Design the shaft that carries and drives the helicopter's rear rotor. Heights count from the gearbox's input axis, up positive.

Two 32008 taper bearings (bore 40) hold it, at -87 to -68 and +96 to +115, with a 1 mm shim inboard of each and a 0.3 mm grease ring beside the upper shim. The crown gear, bore 46, hangs under a face at -34 on eight M8 screws on a 68 mm circle. A lip seal for 35 mm runs at +122 to +129. From there to +260 a fixed sleeve leaves a 36.4 mm bore. A 35 mm clamp grips at +292.

At +528 a 16 mm cross bolt carries the rotor, between sleeves that seat 32 mm apart and need 17 mm of height above and below the bolt. A steel insert 23.9 mm across, glued into the bore from +510 to +546, backs the walls there. Loads: 526 N m at 773 rpm, 5.7 kN lift, 0.67 kN sideways at the bolt. Forty a year.

Above the upper bearing the shaft is 35 mm, as seal and clamp ask, with a 24 mm bore. The bore takes away 47% of the section but only 22% of the stiffness.

Bending is worst just above the bearing seat, 412 mm below the bolt. There 0.67 kN bends it with 276 N m, or 84 MPa, and the torque adds 80 MPa of shear. With 11 MPa from the lift, that makes about 170 MPa together, which is little for quenched and tempered 42CrMo4. But the bending reverses every turn, and a sharp inner corner at the step from 40 to 35 mm would raise it about 3.6 times, to some 300 MPa, close to the 350 or so that the steel bears for good. So the corner has a 1.5 mm radius, which halves the peak to about 165 MPa and stays clear of bearing and seal.

Between the bearings the body grows to 46 mm, which centres the gear and gives both bearings a shoulder. A flange 88 mm wide and 10 thick takes the eight tapped holes.

At the top, two flats 32 mm apart seat the sleeves, and a reamed 16 mm hole crosses them. The metal runs on 18 mm above it. The insert keeps the clamped sleeves from crushing the walls, which are only 4 mm thick under the flats.

It is turned from solid bar, deep-drilled 24 mm right through, milled, then ground between centres, so that seats and seal track run true to each other. No wheel can grind a seat right into a sharp corner, so each bearing seat has a relief at its shoulder, 2 mm wide and 0.3 deep. The upper relief is bent too: at most 290 N m on 39.4 mm make 56 MPa. A 0.3 mm radius in its corner raises this about 2.9 times, to some 160 MPa, no more than at the step.

The part in CadQuery (millimetres):

```python
"""Rear mast. Here z counts from the ground; the gearbox's input axis, which is the pinion's, lies at z = 1140."""

import math
import cadquery as cq

SIDES = (-1, 1)  # left and right

SHAFT_PRESS = 0.04
SHAFT_Z = 1140
TEETER_Z = 1668
MAST_D, MAST_BORE, MAST_FLATS, MAST_OVER, TEETER_BOLT_D = 35, 24, 32, 18, 16
MAST_SEAT_D = 40
MAST_BEARING_W = 19
MAST_FOOT_Z = 1053
MAST_SHOULDER_Z = 1236
MAST_BODY_D = 46
MAST_FLANGE_D = 88
MAST_FLANGE_T = 10
MAST_STEP_R = 1.5  # in the corner above the upper seat, where the reversing bending is worst
RELIEF_W, RELIEF_DEPTH, RELIEF_R = 2, 0.3, 0.3  # the grinding wheel runs out here, at the bearings' shoulders
BEARING_SHIM = 1  # picked on assembly: the shims set the mast bearings' preload and the gears' mesh
GREASE_RING_T = 0.3
CROWN_WEB, CROWN_PCD = (34, 44), 68  # below the pinion's axis
CROWN_BOLT_D, CROWN_BOLTS = 8, 8

MAST_SEAT = MAST_SEAT_D + SHAFT_PRESS
FLANGE_Z = SHAFT_Z - CROWN_WEB[0]
MAST_BODY = (MAST_FOOT_Z + MAST_BEARING_W + BEARING_SHIM, MAST_SHOULDER_Z - GREASE_RING_T - BEARING_SHIM)
RELIEF_FLOOR = MAST_SEAT / 2 - RELIEF_DEPTH

foot, shoulder = MAST_BODY
seat = MAST_SHOULDER_Z + MAST_BEARING_W + 1
top = TEETER_Z + MAST_OVER
lower_body_r = MAST_BODY_D / 2 - 0.01

# inner corners: radius and height on the shaft, and their fillet
MAST_CORNERS = [(MAST_D / 2, seat, MAST_STEP_R)] + [(RELIEF_FLOOR, z, RELIEF_R) for z in MAST_BODY]
# outer corners: radius and height on the shaft, and their chamfer
MAST_CHAMFERS = [
    (MAST_SEAT / 2, MAST_FOOT_Z, 1),
    (lower_body_r, foot, 0.5),
    (MAST_FLANGE_D / 2, FLANGE_Z, 0.5),
    (MAST_FLANGE_D / 2, FLANGE_Z + MAST_FLANGE_T, 0.5),
    (MAST_BODY_D / 2, shoulder, 0.5),
    (MAST_SEAT / 2, seat, 0.8),
    (MAST_D / 2, top, 1),
]


def ring(body, r, z):
    """The circular edge of radius r at height z."""
    return body.edges("%CIRCLE").filter(lambda e: math.dist((e.radius(), e.Center().z), (r, z)) < 0.01)


mast = (
    cq.Workplane("XZ")
    .polyline([
        (MAST_BORE / 2, MAST_FOOT_Z),
        (MAST_SEAT / 2, MAST_FOOT_Z),
        (MAST_SEAT / 2, foot - RELIEF_W),
        (RELIEF_FLOOR, foot - RELIEF_W / 2),
        (RELIEF_FLOOR, foot),
        (lower_body_r, foot),
        (lower_body_r, FLANGE_Z),
        (MAST_FLANGE_D / 2, FLANGE_Z),
        (MAST_FLANGE_D / 2, FLANGE_Z + MAST_FLANGE_T),
        (MAST_BODY_D / 2, FLANGE_Z + MAST_FLANGE_T),
        (MAST_BODY_D / 2, shoulder),
        (RELIEF_FLOOR, shoulder),
        (RELIEF_FLOOR, shoulder + RELIEF_W / 2),
        (MAST_SEAT / 2, shoulder + RELIEF_W),
        (MAST_SEAT / 2, seat),
        (MAST_D / 2, seat),
        (MAST_D / 2, top),
        (MAST_BORE / 2, top),
    ])
    .close()
    .revolve(360, (0, 0, 0), (0, 1, 0))
)
for r, z, size in MAST_CHAMFERS:
    mast = ring(mast, r, z).chamfer(size)
for r, z, radius in MAST_CORNERS:
    mast = ring(mast, r, z).fillet(radius)

flats = (
    cq.Workplane("XY", origin=(0, 0, TEETER_Z - MAST_OVER))
    .pushPoints([(0, side * (MAST_FLATS / 2 + MAST_D) / 2) for side in SIDES])
    .rect(2 * MAST_D, MAST_D - MAST_FLATS / 2)
    .extrude(3 * MAST_OVER)
)
crown_holes = (
    cq.Workplane("XY", origin=(0, 0, FLANGE_Z - 0.5))
    .polarArray(CROWN_PCD / 2, 0, 360, CROWN_BOLTS)
    .circle(CROWN_BOLT_D / 2)
    .extrude(MAST_FLANGE_T + 1)
)
teeter_hole = (
    cq.Workplane("XZ", origin=(0, 0, TEETER_Z))
    .circle(TEETER_BOLT_D / 2)
    .extrude(MAST_FLATS, both=True)
)

result = mast.cut(flats).cut(crown_holes).cut(teeter_hole)
```
